A flooded pool robot comes out too light at the back, and needs at least 270 g more weight under water, placed as far to the rear as it will go. The weight is clamped in a 3 mm gap between an electronics box's two rear feet and the frame, by 3.5 mm screws 124 mm apart. Measured from the midpoint between those screws, the space reaches 118 mm to each side, 90 mm forward and 53 mm rearward; it is wet with chlorine or salt for life, and 30,000 are needed a year.

The gap fixes the thickness at 3 mm, so the weight has to come from area. Stainless 316 gives about 7 g/cm³ net under water and survives salt. At least 270/(0.3 × 7) = 129 cm² is needed.

I use 228 × 64 mm, which is 146 cm² and about 300 g net. The width leaves 4 mm to each side wall. The plate's centre lies 20 mm behind the screws, which puts its rear edge at 52 mm, 1 mm inside the limit, and still leaves almost 10 mm of steel ahead of the holes.

A flat plate with two holes can be pierced and blanked from strip in one stroke, then passivated. The holes are 4.5 mm, so the screws pass freely, and the corners are rounded to 6 mm.

CAD program (CadQuery, mm):

```python
"""Ballast. The origin is the centre of the plate's underside, 20 mm behind the midpoint between the two screws; +y points rearward. BOX_SCREWS is measured from that midpoint."""

import cadquery as cq

BOX_SCREWS = [(side * x, y) for side in (-1, 1) for x, y in ((92, -111), (62, 0))]
BALLAST, BALLAST_T, BALLAST_Y, BALLAST_HOLE_D = (228, 64, 6), 3, 20, 4.5
BALLAST_HOLES = [(x, y - BALLAST_Y) for x, y in BOX_SCREWS if abs(y - BALLAST_Y) < BALLAST[1] / 2]

length, width, corner_r = BALLAST

result = (
    cq.Workplane("XY")
    .box(length, width, BALLAST_T, centered=(True, True, False))
    .edges("|Z")
    .fillet(corner_r)
    .faces(">Z")
    .workplane(origin=(0, 0, BALLAST_T))
    .pushPoints(BALLAST_HOLES)
    .hole(BALLAST_HOLE_D)
)
```
